- Lines the hollow middle of a robot joint, so that leads pass without touching the motor shaft that spins round them at up to 3,000 rpm. It turns slowly with the joint's output.
- Positions from its lower end: press seat of 7.98 mm in the output flange, 0 to 9 mm; grease seal for an 8 mm shaft, 38.8 to 41.8 mm; plain bush of 8.08 mm bore in the motor shaft, 97.5 to 103 mm; magnet ring of 8.04 mm bore, held by a set screw, 103.2 to 109.7 mm, flush with the upper end.
- The motor shaft's bore is 9 mm.
- Soft cable sleeves, 7.2 mm outside, are pressed 3 mm into the lower end and 4 mm into the upper.
- The magnet's field is measured beside it and must not be disturbed.
- 400 a year.

Four neighbours want an 8 mm outside: press seat, seal, bush and magnet ring. So the tube has one diameter all along, 8.00 mm, ground after cutting. The press seat then grips by 0.02 mm, the seal's lip gets a fine surface, and the bush has 0.08 mm of play. It leaves 0.5 mm all round inside the motor shaft.

With a 7 mm bore the wall is only 0.5 mm. That gives the leads the most room, and the tube carries little beyond its own weight. Its length is 109.7 mm.

Stainless 304 is stiff enough at this wall, doesn't rust under the seal, and is only weakly magnetic, so it hardly bends the magnet's field. Carbon steel would short part of it.

I cut drawn precision tube, face the ends, and chamfer every edge by 0.15 mm so that the cable sleeves go in undamaged. For the seal's lip that isn't enough: the chamfer brings the end down to 7.7 mm, and a seal for an 8 mm shaft wants a lead-in from about 6.5 mm. So a pointed mandrel, 8 mm at its thick end and plugged into the tube's upper end, leads the tube through the lip.

The model, in build123d:

```python
"""Large wire tube. z = 0 is the housing's output face; the tube's lower end lies at z = -10.5."""

import math
from dataclasses import dataclass
from build123d import *

JOINT_GAP = 0.5


@dataclass(frozen=True)
class Size:
    """One size of joint. Its z runs from the housing's output face to the cap; the branch lies along x."""

    name: str
    barrel: float
    centre: float  # output face to the branch's axis
    rim: tuple  # the cap's slanted rim above that axis, opposite the branch and over it
    crown: float  # the cap's top above that axis
    cap_edge: float
    cap_circle: float
    band: float
    spigot: float  # coupling under the band
    radial_screw: float
    gear: int  # strain wave set
    gear_d: float
    gear_circle: float
    gear_screws: int
    teeth_d: float
    spline_w: float
    cup_l: float
    boss_d: float
    boss_bore: float
    boss_circle: float
    boss_screw: float
    boss_screws: int
    bearing_w: float  # output bearing
    race_d: float
    flange_circle: float
    flange_screw: float
    stator_d: float  # frameless motor
    stator_bore: float
    stack: float
    rotor_bore: float
    motor_torque: float
    rated: float  # the reducer's rating, which the motor reaches at 70% efficiency
    peak: float  # the controller's limit
    speed: float
    clutch: float  # newtons of the brake's spring
    clutch_t: float  # and its strip

    r = property(lambda s: s.barrel / 2)
    plug = property(lambda s: s.band + 3)  # depth of a coupling
    throat = property(lambda s: s.spigot / 2 - 2)
    cup_z = property(lambda s: s.bearing_w + 1)
    spline_z = property(lambda s: s.cup_z + s.cup_l)
    plate_z = property(lambda s: s.spline_z + s.spline_w)
    seat_z = property(lambda s: s.plate_z + MOTOR_PLATE_T)
    front_z = property(lambda s: s.plate_z + MOTOR_PLATE_LIP + PRELOAD_H)
    rotor_z = property(lambda s: s.front_z + SHAFT_BEARING_W + 1.5)
    stack_z = property(lambda s: s.rotor_z + MAGNET_OVERHANG)
    rear_z = property(lambda s: s.stack_z + s.stack + MAGNET_OVERHANG + 1)
    winding_z = property(lambda s: s.stack_z + s.stack + WINDING + 1)
    deck_z = property(lambda s: s.rear_z + SHAFT_BEARING_W + DECK_LIP)
    board_z = property(lambda s: s.deck_z + POST_H)
    rim_z = property(lambda s: s.centre + sum(s.rim) / 2)
    slant = property(lambda s: math.degrees(math.atan((s.rim[1] - s.rim[0]) / s.barrel)))
    way_x = property(lambda s: s.r - RIM_WALL - CABLE_WAY_DEPTH)


LARGE = Size("Large", barrel=90, centre=62, rim=(11, 48), crown=51, cap_edge=5, cap_circle=72, band=8, spigot=81, radial_screw=3,
             gear=20, gear_d=70, gear_circle=62, gear_screws=12, teeth_d=50.8, spline_w=7.5, cup_l=21.3, boss_d=32, boss_bore=16, boss_circle=24, boss_screw=5, boss_screws=8,
             bearing_w=13, race_d=50, flange_circle=40, flange_screw=5, stator_d=50, stator_bore=35, stack=22, rotor_bore=26,
             motor_torque=0.65, rated=40, peak=56, speed=180, clutch=150, clutch_t=0.33)
RIM_WALL = 3
POST_H = 13
CABLE_WAY_DEPTH = 5.5
MOTOR_PLATE_T = 3
MOTOR_PLATE_LIP = 1
MAGNET_OVERHANG = 0.5
WINDING = 3.5
SHAFT_BEARING_W = 5
PRELOAD_H = 1
WIRE_TUBE_D = 8
WIRE_TUBE_BORE = 7
WIRE_TUBE_EDGE = 0.15
WIRE_TUBE_STOP = 1
DECK_LIP = 1.5  # over the rear bearing; the heights that follow count from the deck
RING_TOP = 17.4


def chamfered(corners):
    """An outline of (r, z) in which every (r, z, size) has become a chamfer."""
    outline = []
    for before, corner, after in zip(corners[-1:] + corners[:-1], corners, corners[1:] + corners[:1]):
        if len(corner) == 2:
            outline.append(corner)
            continue
        for other in (before, after):
            share = corner[2] / math.dist(corner[:2], other[:2])
            outline.append(tuple(c + (o - c) * share for c, o in zip(corner[:2], other[:2])))
    return outline


def half_section(corners):
    with BuildSketch(Plane.XZ) as section:
        with BuildLine():
            Polyline(chamfered(corners), close=True)
        make_face()
    return section.sketch


def wire_tube_section(s, stock=0):
    low, high, bore, r = WIRE_TUBE_STOP - JOINT_GAP - s.plug, s.deck_z + RING_TOP, WIRE_TUBE_BORE / 2, WIRE_TUBE_D / 2 + stock
    return [(bore, low, WIRE_TUBE_EDGE), (r, low, WIRE_TUBE_EDGE + stock), (r, high, WIRE_TUBE_EDGE + stock), (bore, high, WIRE_TUBE_EDGE)]


s = LARGE

with BuildPart() as tube:
    revolve(half_section(wire_tube_section(s)), Axis.Z)

result = tube.part
```
